- Two of these, 60,000 a year, enclose the straight yoke of a U-shaped core and carry a current transformer's coil. One tool should make both.
- Datum: centre of the yoke, x along it.
- Yoke with its film: 21.3 × 5.6 mm. The core's legs stand 44.7 mm apart inside, so nothing can be threaded on from the end.
- Coil: 149 turns of wire, 1.57 mm over the enamel. Start and finish both leave at the same end, at y = ±4.5 mm.
- On one side, a flat plate 1 mm thick rests 14.8 mm from the axis. It has slots of 1.3 × 4.2 mm at x = ±21.15 mm.
- On the opposite side, ribs push toward the axis at the same distance, at y = ±10.5 mm near both ends.
- Side room: 50 mm.
- The winding may reach 120 °C.

Since nothing slides on from the end, the former is split along the yoke's mid-plane. Each half has a key, 11.8 mm long and 1.4 mm high, on one wall and its notch, 12 mm long and 1.5 mm deep, in the other. Turned over, the same shape meets itself, and the wire binds the pair. The key has 0.1 mm of play at each end and at its tip. Without it, at 1° of draft, a key only 0.05 mm too long jams 1.4 mm short of home.

Glass-filled PBT stays stiff at 120 °C and moulds well in 1.2 mm walls. The bore is 21.7 mm wide, 0.2 mm of play each side of the film.

The flanges leave 41 mm between them. Six layers of 25 turns take 39.3 mm of that and stack to 9.4 mm, in flanges that stand 10.8 mm above the tube. Outside, they measure 43.6 mm, inside the legs' 44.7 mm.

Lead-out slots run right down to the tube, so the first turn's end gets out without crossing the layers. A 4 mm tab on each flange enters the plate's slot. Draft thins it to about 1 mm there, which gives the clearance.

The model, in FreeCAD:

```python
"""Bobbin half."""

import math

import FreeCAD as App
import Part
from FreeCAD import Vector

DRAFT, LOW_DRAFT = 1, 0.5
PLAY = 0.2
UP, DOWN = 1, -1
X, Y, Z = Vector(1, 0, 0), Vector(0, 1, 0), Vector(0, 0, 1)
CORE_X = 22.5
CORE_T = 5.3
CORE_W = 21
WIRE_D = 1.5
COIL_L = 41
FILM_T = 0.15
BORE_W, BORE_H, BOBBIN_T, BOBBIN_R = CORE_W + 2 * (FILM_T + PLAY), CORE_T + 2 * FILM_T, 1.2, 1.5
FLANGE_T, FLANGE_W, FLANGE_H, FLANGE_R = 1.3, 46, 14.8, 8
TAB_W = 4
KEY_L = 12
KEY_H = 1.5
TAIL_Y = 4.5
BRIDGE_T = 1


def drafted(width, height, length, angle, along):
    """A bar centred on the z axis, from z = 0 to z = height, its two long sides leaning in by angle."""
    across = Z.cross(along)
    lean = abs(height) * math.tan(math.radians(angle))
    start = along * (-length / 2)
    points = [
        start - across * (width / 2),
        start + across * (width / 2),
        start + across * (width / 2 - lean) + Z * height,
        start - across * (width / 2 - lean) + Z * height,
    ]
    return Part.Face(Part.makePolygon(points + points[:1])).extrude(along * length)


def rounded(bar, height, radius):
    """Rounds the two top edges of a bar that lies along x."""
    edges = [e for e in bar.Edges if abs(e.CenterOfMass.z - height) < 0.01 and abs(e.CenterOfMass.y) > 1]
    return bar.makeFillet(radius, edges)


def bobbin_key(way):
    """The key (DOWN) on one wall of the tube, or its notch (UP) in the other; they pilot the two halves."""
    play = PLAY if way == DOWN else 0  # the key is smaller than its notch, so that the halves close
    key = drafted(KEY_L - play, way * (KEY_H - play / 2), BOBBIN_T, DRAFT, Y)
    return key.translated(Vector(0, way * (BORE_W + BOBBIN_T) / 2, 0))


flange = rounded(drafted(FLANGE_W, FLANGE_H, 2 * CORE_X, LOW_DRAFT, X), FLANGE_H, FLANGE_R)
# tab for the flat plate's slot
flange = flange.fuse(Part.makeBox(2 * CORE_X, TAB_W, FLANGE_H + BRIDGE_T, Vector(-CORE_X, -TAB_W / 2, 0)))
# lead-out slots, down to the tube
slot = drafted(WIRE_D + 2 * PLAY, -(FLANGE_H - BORE_H / 2 - BOBBIN_T), 2 * CORE_X, LOW_DRAFT, X)
for y in (-TAIL_Y, TAIL_Y):
    flange = flange.cut(slot.translated(Vector(0, y, FLANGE_H)))

wall = drafted(FLANGE_T, FLANGE_H + BRIDGE_T, FLANGE_W + 1, LOW_DRAFT, Y)
tube_l = COIL_L + FLANGE_T
flanges = [flange.common(wall.translated(Vector(x, 0, 0))) for x in (-tube_l / 2, tube_l / 2)]

tube_w, tube_h = BORE_W + 2 * BOBBIN_T, BORE_H / 2 + BOBBIN_T
tube = Part.makeBox(tube_l, tube_w, tube_h, Vector(-tube_l / 2, -tube_w / 2, 0))
tube = rounded(tube, tube_h, BOBBIN_R)

bobbin = tube.multiFuse(flanges)
bobbin = bobbin.cut(Part.makeBox(2 * CORE_X, BORE_W, BORE_H, Vector(-CORE_X, -BORE_W / 2, -BORE_H / 2)))
bobbin = bobbin.fuse(bobbin_key(DOWN))
bobbin = bobbin.cut(bobbin_key(UP))

result = bobbin.removeSplitter()
Part.show(result)
```
